We need 50,000 lower covers a year for a robot servo whose next link is carried on both faces, so the cover must give a 20 mm free horn a 6 mm pivot, coaxial with the output and ending 14.1 mm below the joint face, with a central tapping screw. Taking the output axis and joint face as datum, x toward the motor and depths downward, it clears a 17 mm motor at x 25.05 that ends at depth 10.2, its 4.5 mm rear boss to depth 11.4, its terminals at y ±6 to depth 11.8, and two 4.9 x 9.9 mm sockets at x 13.85, y ±5.15, open at depth 10.0 for plugs from below; brackets screw to a face at depth 11.5 with M2 tapping screws at x 8.3 and 32.75, y ±10.25. Four 2 mm tapping screws come down from above at x -7.25, y ±9.35 and x 32.75, y ±10.25, ending at depths 6.5 and 5.0, and any mould must do without slides. The case above measures 45.0 x 24.5 mm at the joint, from x -10.0 to 35.0, and centres the cover by lips that reach 1.2 mm into it, 0.1 mm clear of its walls.

The cover is a 1.2 mm shell in glass-filled nylon, injection moulded, with 1.0 mm under the motor and in the side walls of its block. Its floor lies 10.0 mm below the joint, level with the socket mouths, and only what needs more depth goes lower.

The motor does: its end lies inside the raised bracket face, and its rear boss and terminals go deeper still. A local block, 18.4 mm wide, covers them and ends 13.4 mm down, so the free horn's pivot still stands beyond it. The block slopes toward the sockets to leave room for plugs. One window, 20.8 mm wide, serves both sockets, and the mould halves shut on each other in it, so no slide is needed.

The bracket face stands 1.5 mm proud. Its two near lugs are cut back to 10.5 mm from the output axis, which clears a 20 mm horn.

The case screws cut their threads in 1.7 mm pilot holes. The far pair share an axis with bracket screws, so their holes stop 1.0 mm short of the 4 mm deep bracket holes.

The part in build123d (millimetres):

```python
"""Bottom cover. The output axis is at x = y = 0 and the pivot's tip at z = 0. z points up, so the joint face is at z = 14.1 and a depth d in the brief is z = 14.1 - d."""

import math
from build123d import *

CASE_NEAR, CASE_FAR, CASE_WIDTH = -10.1, 35.1, 24.7
CORNER_CHAMFER, CORNER_BLEND, CORNER_RADIUS, EDGE_RADIUS = 2.6, 1.8, 2.0, 0.25
BOTTOM_Z = 4.1
LOWER_SEAM_Z = 14.1
UPPER_SEAM_Z = 26.6
SEAM_BREAK = 0.12
WALL, RIB, BOSS_FLOOR, LEAD_IN, INSIDE_RADIUS = 1.2, 1.0, 1.0, 0.3, 0.4
DRAFT, CORE_DRAFT, STEP_DRAFT = 0.5, 1.0, 5
LOWER_SEAM_INSET = (UPPER_SEAM_Z - LOWER_SEAM_Z) * math.tan(math.radians(DRAFT))
PAD_HEIGHT = 1.5
PAD_SLOPE = 22
BOTTOM_FACE_Z = BOTTOM_Z - PAD_HEIGHT
MOUNT_Y = 10.25
MOUNT_NEAR_X = 8.3
MOUNT_BOTTOM_FAR_X = 32.75
MOUNT_HOLE, MOUNT_MOUTH = 1.6, 1.9
MOUNT_DEPTH, MOUNT_BOSS = 4.0, 3.8
BULGE_TOP, BULGE_FOOT, LUG_BULGE = 3.1, 3.8, 2.7
BOTTOM_MOUNTS = [(x, side * MOUNT_Y) for x in (MOUNT_NEAR_X, MOUNT_BOTTOM_FAR_X) for side in (1, -1)]
LABEL_DEPTH = 0.2
INDEX_RADIUS, INDEX_WIDTH, INDEX_DEPTH = 9.1, 0.6, 0.25
TICK_LENGTH, TICK_WIDTH, TICK_DEPTH, TICK_ANGLE, MARK_SLOPE = 1.5, 0.25, 0.1, 45, 25
IDLER_DIAMETER, IDLER_HOLE, IDLER_HOLE_DEPTH, IDLER_RING, IDLER_GROOVE, IDLER_RING_HEIGHT = 6.0, 2.4, 6.0, 9.8, 7.8, 0.3
BLOCK_NEAR, BLOCK_FAR, BLOCK_WIDTH, BLOCK_Z, BLOCK_RAMP, BLOCK_PANEL = 17.7, 29.7, 18.4, 0.7, 2.7, (6.0, 12.0)
LUG_NEAR, LUG_CORNER_Y, LUG_INNER_X, LUG_INNER_Y, BOTTOM_PAD_INSET = 5.6, 9.0, 9.0, 6.1, 0.05
WINDOW_NEAR, WINDOW_FAR, WINDOW_WIDTH, POCKET_RADIUS = 11.1, 16.6, 20.8, 0.6
NOTCH_WIDTH, NOTCH_DEPTH = 2.3, 2.3
NOTCH_END = -5.1
SCREW_PITCH = 0.6
NEAR_SCREWS = [(-7.25, side * 9.35) for side in (1, -1)]
FAR_SCREWS = BOTTOM_MOUNTS[2:]
SCREW_CLEARANCE, SCREW_PILOT, POST_RADIUS = 2.3, 1.7, 2.1
OUTPUT_CENTRES = 13.0
MOTOR_CENTRES = 12.05
LONG_PIN_X = OUTPUT_CENTRES
MOTOR_X = LONG_PIN_X + MOTOR_CENTRES
DECK_Z = 19.4
DECK = 1.0
DECK_UNDER_Z = DECK_Z - DECK
MOTOR_DIAMETER = 17.0
MOTOR_LENGTH = 14.5
MOTOR_REAR_Z = DECK_UNDER_Z - MOTOR_LENGTH
MOTOR_PLAY = 0.3
SOCKET_X = 13.85
UP = (Align.CENTER, Align.CENTER, Align.MIN)
DOWN = (Align.CENTER, Align.CENTER, Align.MAX)


def tapered(outline, start_z, end_z, angle=0.0):
    """An outline extruded from start_z to end_z, its sides leaning in by the draft angle."""
    way = math.copysign(1, end_z - start_z)
    solids = []
    for face in outline.faces():
        with BuildPart() as prism:
            extrude(Pos(Z=start_z) * face, abs(end_z - start_z), dir=(0, 0, way))
            if angle:
                sides = prism.faces().filter_by(lambda side: abs(side.normal_at().Z) < 0.5)
                draft(sides, Plane(origin=(0, 0, start_z), z_dir=(0, 0, way)), angle)
        solids.append(prism.solid())
    return solids


def at(points, z):
    return [(x, y, z) for x, y in points]


def slope(height, angle):
    return height * math.tan(math.radians(angle))


def strip(x0, x1, width, radius=0.0):
    """A rectangle from x0 to x1 on the centre line."""
    with BuildSketch() as shape:
        with Locations(((x0 + x1) / 2, 0)):
            Rectangle(x1 - x0, width)
        if radius:
            fillet(shape.vertices(), radius)
    return shape.sketch


def discs(points, diameter):
    with BuildSketch() as shape:
        with Locations(*points):
            Circle(diameter / 2)
    return shape.sketch


def case_outline(inset=0.0):
    """The case in plan: chamfered at the shaft end, rounded at the motor end."""
    with BuildSketch() as outline:
        add(strip(CASE_NEAR + inset, CASE_FAR - inset, CASE_WIDTH - 2 * inset))
        chamfer(outline.vertices().group_by(Axis.X)[0], CORNER_CHAMFER - inset * (2 - math.sqrt(2)))
        fillet(outline.vertices().filter_by(lambda v: v.X < 0), CORNER_BLEND - inset)
        fillet(outline.vertices().group_by(Axis.X)[-1], CORNER_RADIUS - inset)
    return outline.sketch


def corner_patches(screws, radius):
    """For each screw, a round about it that runs out through the two nearest walls."""
    with BuildSketch() as patches:
        for x, y in screws:
            with Locations((x + math.copysign(2 * radius, x), y + math.copysign(2 * radius, y))):
                RectangleRounded(6 * radius, 6 * radius, radius)
    return patches.sketch


def shell_room(seam_z, floor_z, inset=0.0):
    """The inside of a shell between the four screw posts, from its seam to its floor, with rounded corners."""
    with BuildSketch() as outline:
        add(strip(CASE_NEAR + inset + WALL, CASE_FAR - inset - WALL, CASE_WIDTH - 2 * (inset + WALL)))
        add(corner_patches(NEAR_SCREWS + FAR_SCREWS, POST_RADIUS), mode=Mode.SUBTRACT)
        box = outline.sketch.bounding_box()
        fillet(outline.vertices().filter_by(lambda v: min(v.X - box.min.X, box.max.X - v.X, box.max.Y - abs(v.Y)) < 0.01), WALL / 2)
    with BuildPart() as room:
        add(tapered(outline.sketch, seam_z, floor_z, DRAFT))
        fillet(room.edges().group_by(Axis.Z)[-1 if floor_z > seam_z else 0], INSIDE_RADIUS)
    return room.part


def wall_bosses(points, diameter):
    """Bosses that run into the side walls."""
    with BuildSketch() as bosses:
        for x, y in points:
            SlotCenterPoint((x, y + math.copysign(diameter / 2, y)), (x, y), diameter)
    return bosses.sketch


def index_marks(tick_angles):
    """Two index grooves across the case, and the finer ticks round the axis."""
    with BuildSketch() as grooves:
        with PolarLocations(INDEX_RADIUS, 2, start_angle=90):
            Rectangle(CASE_WIDTH / 2, INDEX_WIDTH, align=(Align.MIN, Align.CENTER))
    with BuildSketch() as ticks:
        for angle in tick_angles:
            with PolarLocations(INDEX_RADIUS, 1, start_angle=angle):
                Rectangle(TICK_LENGTH, TICK_WIDTH, align=(Align.MIN, Align.CENTER))
    return grooves.sketch, ticks.sketch


def socket_recess():
    """The opening in the lower mounting face through which the plugs go in."""
    with BuildPart() as recess:
        margin = slope(PAD_HEIGHT, 2 * STEP_DRAFT)
        add(tapered(strip(WINDOW_NEAR - margin, WINDOW_FAR + margin, WINDOW_WIDTH + 2 * margin, POCKET_RADIUS), BOTTOM_FACE_Z, BOTTOM_Z, STEP_DRAFT))
    return recess.part


def block_ramp(wall=0.0):
    """The plane in which the underside block slopes down from the sockets, or the one a wall inside it."""
    return Plane(origin=(BLOCK_NEAR, 0, BOTTOM_FACE_Z), z_dir=(BOTTOM_FACE_Z - BLOCK_Z, 0, BLOCK_RAMP)).offset(wall)


def bottom_cover_hollow():
    """The inside of the bottom cover."""
    floor_z, well_z = BOTTOM_Z + WALL, MOTOR_REAR_Z - MOTOR_PLAY
    with BuildPart() as hollow:
        # The room is deeper under the motor, and deeper again in the block
        add(shell_room(LOWER_SEAM_Z, floor_z, LOWER_SEAM_INSET))
        add(tapered(strip(WINDOW_NEAR, WINDOW_FAR + WALL, WINDOW_WIDTH, POCKET_RADIUS / 2), floor_z, BOTTOM_Z, CORE_DRAFT))
        add(tapered(strip(WINDOW_FAR, BLOCK_FAR, WINDOW_WIDTH - RIB, POCKET_RADIUS), floor_z, well_z, CORE_DRAFT))
        add(tapered(discs([(MOTOR_X, 0)], MOTOR_DIAMETER + MOTOR_PLAY), floor_z + INSIDE_RADIUS, well_z, DRAFT))
        with BuildPart():
            add(tapered(strip(BLOCK_NEAR, BLOCK_FAR - RIB, BLOCK_WIDTH - 2 * RIB, INSIDE_RADIUS), well_z, BLOCK_Z + WALL, STEP_DRAFT))
            split(bisect_by=block_ramp(WALL))

        # Bosses behind the idler's hole and the near mounting holes, and the roof of the notch
        add(tapered(discs([(0, 0)], IDLER_HOLE + 2 * WALL), floor_z, IDLER_HOLE_DEPTH + BOSS_FLOOR, STEP_DRAFT), mode=Mode.SUBTRACT)
        add(tapered(wall_bosses(BOTTOM_MOUNTS[:2], MOUNT_BOSS), floor_z, BOTTOM_FACE_Z + MOUNT_DEPTH + BOSS_FLOOR, CORE_DRAFT), mode=Mode.SUBTRACT)
        add(tapered(strip(CASE_NEAR, NOTCH_END + WALL, NOTCH_WIDTH + 2 * WALL), floor_z, floor_z + NOTCH_DEPTH, CORE_DRAFT), mode=Mode.SUBTRACT)

        # Pilot holes for the case screws; the far ones stop above the mounting holes
        for screws, end_z in ((NEAR_SCREWS, floor_z), (FAR_SCREWS, BOTTOM_FACE_Z + MOUNT_DEPTH + BOSS_FLOOR)):
            with Locations(*at(screws, LOWER_SEAM_Z)):
                Cylinder(SCREW_PILOT / 2, LOWER_SEAM_Z - end_z, align=DOWN)
                Cone(SCREW_PILOT / 2, SCREW_CLEARANCE / 2, SCREW_PITCH, align=DOWN)
    return hollow.part


inset = slope(UPPER_SEAM_Z - BOTTOM_Z, DRAFT)
pad_y, pad_far = CASE_WIDTH / 2 - inset - BOTTOM_PAD_INSET, CASE_FAR - inset - BOTTOM_PAD_INSET
grooves, ticks = index_marks((0, TICK_ANGLE, -TICK_ANGLE))
with BuildSketch() as pad:
    with BuildLine() as half:
        Polyline((SOCKET_X, 0), (SOCKET_X, LUG_INNER_Y), (LUG_INNER_X, LUG_INNER_Y), (LUG_NEAR, LUG_CORNER_Y), (LUG_NEAR, pad_y), (pad_far, pad_y), (pad_far, 0))
        mirror(half.line, Plane.XZ)
    make_face()
    fillet(pad.vertices().group_by(Axis.X)[-1], CORNER_RADIUS)
with BuildPart() as cover:
    add(tapered(case_outline(LOWER_SEAM_INSET), LOWER_SEAM_Z, BOTTOM_Z, DRAFT))
    fillet(cover.edges().group_by(Axis.Z)[0], EDGE_RADIUS)
    chamfer(cover.edges().group_by(Axis.Z)[-1], SEAM_BREAK)

    # Mounting face, with two lugs toward the idler and a bulge round each hole.
    add(tapered(pad.sketch, BOTTOM_Z + EDGE_RADIUS, BOTTOM_FACE_Z, PAD_SLOPE))
    for holes, bulge in ((BOTTOM_MOUNTS[:2], LUG_BULGE), (BOTTOM_MOUNTS[2:], BULGE_TOP)):
        with Locations(*at(holes, BOTTOM_FACE_Z)):
            Cone(bulge / 2, BULGE_FOOT / 2 - BOTTOM_PAD_INSET, PAD_HEIGHT + EDGE_RADIUS, align=UP)

    # Block over the motor's terminals, and the idler boss for the free horn
    with BuildPart():
        add(tapered(strip(WINDOW_FAR, BLOCK_FAR, BLOCK_WIDTH, POCKET_RADIUS), BOTTOM_FACE_Z, BLOCK_Z, STEP_DRAFT))
        split(bisect_by=block_ramp())
    add(tapered(strip(MOTOR_X - BLOCK_PANEL[0] / 2, MOTOR_X + BLOCK_PANEL[0] / 2, BLOCK_PANEL[1], POCKET_RADIUS), BLOCK_Z, BLOCK_Z + LABEL_DEPTH, STEP_DRAFT), mode=Mode.SUBTRACT)
    add(tapered(discs([(0, 0)], IDLER_RING), BOTTOM_Z, BOTTOM_Z - IDLER_RING_HEIGHT, PAD_SLOPE))
    add(tapered(discs([(0, 0)], IDLER_GROOVE), BOTTOM_Z - IDLER_RING_HEIGHT, BOTTOM_Z, PAD_SLOPE), mode=Mode.SUBTRACT)
    add(tapered(discs([(0, 0)], IDLER_DIAMETER), BOTTOM_Z, 0, DRAFT))
    chamfer(cover.faces().sort_by(Axis.Z)[0].edges(), LEAD_IN)

    # Notch, index marks and holes
    add(tapered(strip(CASE_NEAR - WALL, NOTCH_END, NOTCH_WIDTH), BOTTOM_Z, BOTTOM_Z + NOTCH_DEPTH, CORE_DRAFT), mode=Mode.SUBTRACT)
    add(tapered(grooves, BOTTOM_Z, BOTTOM_Z + INDEX_DEPTH, MARK_SLOPE), mode=Mode.SUBTRACT)
    add(tapered(ticks, BOTTOM_Z, BOTTOM_Z + TICK_DEPTH, MARK_SLOPE), mode=Mode.SUBTRACT)
    add(tapered(discs([(0, 0)], IDLER_HOLE), 0, IDLER_HOLE_DEPTH, DRAFT), mode=Mode.SUBTRACT)
    with Locations(*(Location(place, (180, 0, 0)) for place in at(BOTTOM_MOUNTS, BOTTOM_FACE_Z))):
        CounterSinkHole(MOUNT_HOLE / 2, MOUNT_MOUTH / 2, MOUNT_DEPTH, 90)
    add(socket_recess(), mode=Mode.SUBTRACT)
    add(bottom_cover_hollow(), mode=Mode.SUBTRACT)

result = cover.part
```
